- Closes the fixed end of a vacuum interrupter bottle for the whole life of the switchgear.
- Datum: the shoulder of the fixed copper stem, on which the cap stands. The stem is 22 mm in diameter above it, and the shoulder is 40 mm.
- The alumina tube starts 19 mm above the shoulder. It is 68 mm outside and 56 mm inside, with a metallised end face.
- Both joints must stay vacuum-tight through the joining heat and all later temperature changes.
- Outside: SF6 at up to 2 bar absolute. Inside: vacuum. That is about 490 N over the tube's bore.
- 240 a year.

Ceramic cracks if the metal joined to it shrinks much more than it does. Kovar expands nearly like alumina, so I choose it and braze both joints in a vacuum furnace.

The cap is turned, as 240 a year of a round part don't call for a drawing tool. Its flange is 1.5 mm thick and covers the tube's end face from 56 to 68 mm. Below it a cup wall of only 1.5 mm can give a little, so that the stiff copper stem doesn't load the ceramic joint directly.

The floor is 3 mm thick against the gas. A neck, 30 mm outside, runs down to the stem's shoulder. Together with the floor it gives an 11 mm long braze on the stem. The bore is 22.25 mm, which leaves 0.05 mm all round for the filler at the brazing heat. At about 800 °C the copper stem has grown by 0.33 mm and the Kovar bore by only 0.18 mm. A bore of 22.1 mm would have that gap only when cold: in the furnace the stem would jam by 0.05 mm and shut the filler out.

The part in FreeCAD (millimetres):

```python
"""Bottle end cap. Brazed round the fixed stem."""

import FreeCAD as App
import Part
from FreeCAD import Vector
import math

BOTTLE_D = 68
STEM_D = 22
BOTTLE_BORE = 56
BRAZE_GAP = 0.1  # on the diameter, at the brazing heat
STEM_GROWTH = 0.15  # by which the copper stem outgrows the Kovar bore up to that heat
END_CAP_L = 19
END_CAP_DEEP = 8
END_CAP_WALL = 1.5
END_CAP_NECK = (30, 8)


def outline(points):
    """A face through corners (u, v) or (u, v, radius)."""
    corners = [Vector(p[0], 0, p[1]) for p in points]
    bends = []
    for i, p in enumerate(points):
        corner = corners[i]
        if len(p) < 3:
            bends.append((corner, None, corner))
            continue
        radius = p[2]
        back = (corners[i - 1] - corner).normalize()
        ahead = (corners[(i + 1) % len(corners)] - corner).normalize()
        half = back.getAngle(ahead) / 2
        start = corner + back * (radius / math.tan(half))
        end = corner + ahead * (radius / math.tan(half))
        middle = corner + (back + ahead).normalize() * (radius / math.sin(half) - radius)
        bends.append((start, middle, end))
    edges = []
    for i, (start, middle, end) in enumerate(bends):
        edges.append(Part.LineSegment(bends[i - 1][2], start).toShape())
        if middle is not None:
            edges.append(Part.Arc(start, middle, end).toShape())
    return Part.Face(Part.Wire(edges))


def turned(*profile):
    """A body of revolution about z through (radius, z) or (radius, z, corner radius)."""
    return outline(profile).revolve(Vector(0, 0, 0), Vector(0, 0, 1), 360)


bore = STEM_D + BRAZE_GAP + STEM_GROWTH

(neck, neck_l), floor = END_CAP_NECK, END_CAP_L - END_CAP_DEEP
cup, flange = BOTTLE_BORE / 2 + END_CAP_WALL, END_CAP_L - END_CAP_WALL

result = turned((bore / 2, 0), (neck / 2 - 1, 0), (neck / 2, 1), (neck / 2, neck_l, 1), (cup, neck_l, 3), (cup, flange, 1), (BOTTLE_D / 2, flange), (BOTTLE_D / 2, END_CAP_L),
              (BOTTLE_BORE / 2, END_CAP_L), (BOTTLE_BORE / 2, floor, 1), (bore / 2, floor))
Part.show(result)
```
